Design the arm that carries one motor of a quadcopter. It breaks in crashes, so it must be cheap, and one spare must fit all four corners. Yearly need: 4,000.

Measure along the arm from the frame's centre. Flat plates clamp it above and below out to about 88 mm. An M4 bolt passes at 52 mm, on the axis. An M3 bolt passes at 82.4 mm, 3.2 mm off the axis, to the left or right depending on the corner. Another M3 bolt, at 21.6 mm on the axis, holds electronics and stays in place when the arm is changed. The next arms lie at 90 degrees on both sides.

The motor's axis is at 297 mm. Its four M3 screws come from below, 10.6 mm along and across from that axis, and a key must reach a central screw with a 9 mm washer. The bell is 48 mm across and needs protection at the outer end. Peak thrust is 50 N upward.

Cheap, flat and often replaced: I rout the arm from 10 mm phenolic laminate.

Two M3 holes, 3.2 mm either side of the axis, make it symmetrical, so it fits every corner. They leave 23.4 mm of the 30 mm root: 50 × 215 / (23.4 × 10² / 6) = 28 MPa. The waist can therefore shrink to 21 mm, where the stress is 27 MPa.

The root is mitred at 45 degrees against its neighbours. A 4.4 mm fork, open toward the centre, passes the electronics bolt, so the arm slides straight out.

The head is 31 mm wide, with an 11 mm hole for the central screw. It ends in a blunt point about 42 mm beyond the motor's axis, 18 mm outside the bell.

The weak spot is stiffness. At 7 GPa the motor rises about 13.5 mm at peak thrust. That is too soft for steady flight, so the material must change before any arm is made: the same outline in 10 mm carbon and epoxy sheet, with 50 GPa along the arm, rises 13.5 × 7 / 50 = 1.9 mm, at a higher price.

CAD program (FreeCAD, mm):

```python
"""Arm. Lies along x with the frame's centre at its origin, underside up: the screws come from that face. It is drilled for the deck bolt of either hand, so that it fits any corner"""

import math
import FreeCAD as App
import Part
from FreeCAD import Vector

M3_CLEAR = 3.2
M4_CLEAR = 4.2
LEAD_IN = 0.3
ARM_T = 10
MOTOR_PITCH = 420  # a true X, 594 on the diagonal
MOTOR_R = MOTOR_PITCH / math.sqrt(2)
DECK_POST = (56, 60.5)
ARM_CORNERS = [(7, 6.9, 1), (15.1, 15, 1), (82, 15, 15), (104, 10.5, 40), (260, 10.5, 40), (283, 15.5, 15), (311, 15.5, 8)]
ARM_TIP, ARM_TIP_R = 344, 4
ARM_BOLT_R, FORK_W = 52, 4.4  # the root forks round its stack bolt, so that an arm slides out with the boards in place
SHAFT_HOLE_D = 11  # clears the shaft screw
MOTOR_PCD = 30  # 4 x M3, the mount of 41 mm motors
STACK_PITCH = 30.5
QUARTERS = [(1, 1), (-1, 1), (-1, -1), (1, -1)]


def four(x, y):
    return [(sx * x, sy * y) for sx, sy in QUARTERS]


def polar(radius, angle):
    return radius * math.cos(math.radians(angle)), radius * math.sin(math.radians(angle))


MOTOR_HOLES = four(*polar(MOTOR_PCD / 2, 45))


def rounded(corners):
    """A face through corners (x, y, radius)."""
    points = [Vector(x, y, 0) for x, y, radius in corners]
    arcs = []
    for i, (x, y, radius) in enumerate(corners):
        corner = points[i]
        before = (points[i - 1] - corner).normalize()
        after = (points[(i + 1) % len(points)] - corner).normalize()
        half = before.getAngle(after) / 2
        reach = radius / math.tan(half)
        middle = corner + (before + after).normalize() * (radius / math.sin(half) - radius)
        arcs.append((corner + before * reach, middle, corner + after * reach))
    edges = []
    for i, arc in enumerate(arcs):
        edges.append(Part.LineSegment(arcs[i - 1][2], arc[0]).toShape())
        edges.append(Part.Arc(*arc).toShape())
    return Part.Face(Part.Wire(edges))


def lead_in_hole(d, x, y):
    """A through hole whose mouth is chamfered for the screw."""
    hole = Part.makeCylinder(d / 2, ARM_T - LEAD_IN, Vector(x, y, 0))
    mouth = Part.makeCone(d / 2, d / 2 + LEAD_IN, LEAD_IN, Vector(x, y, ARM_T - LEAD_IN))
    return hole.fuse(mouth)


outline = rounded([(x, -y, r) for x, y, r in ARM_CORNERS] + [(ARM_TIP, 0, ARM_TIP_R)] + ARM_CORNERS[::-1])
deck_bolt = App.Rotation(Vector(0, 0, 1), -45).multVec(Vector(DECK_POST[0], DECK_POST[1], 0))
arm = outline.extrude(Vector(0, 0, ARM_T))

fork_end = STACK_PITCH * math.sqrt(2) / 2
fork_r = FORK_W / 2
low, high = Vector(fork_end, -fork_r, 0), Vector(fork_end, fork_r, 0)
fork = Part.Wire([
    Part.makePolygon([high, Vector(0, fork_r, 0), Vector(0, -fork_r, 0), low]).Edges[i] for i in range(3)
] + [Part.Arc(low, Vector(fork_end + fork_r, 0, 0), high).toShape()])
arm = arm.cut(Part.Face(fork).extrude(Vector(0, 0, ARM_T)))

holes = [lead_in_hole(M3_CLEAR, deck_bolt.x, y) for y in (-deck_bolt.y, deck_bolt.y)]
holes.append(lead_in_hole(M4_CLEAR, ARM_BOLT_R, 0))
holes.append(Part.makeCylinder(SHAFT_HOLE_D / 2, ARM_T, Vector(MOTOR_R, 0, 0)))
holes += [lead_in_hole(M3_CLEAR, MOTOR_R + x, y) for x, y in MOTOR_HOLES]
for hole in holes:
    arm = arm.cut(hole)

result = arm
Part.show(result)
```
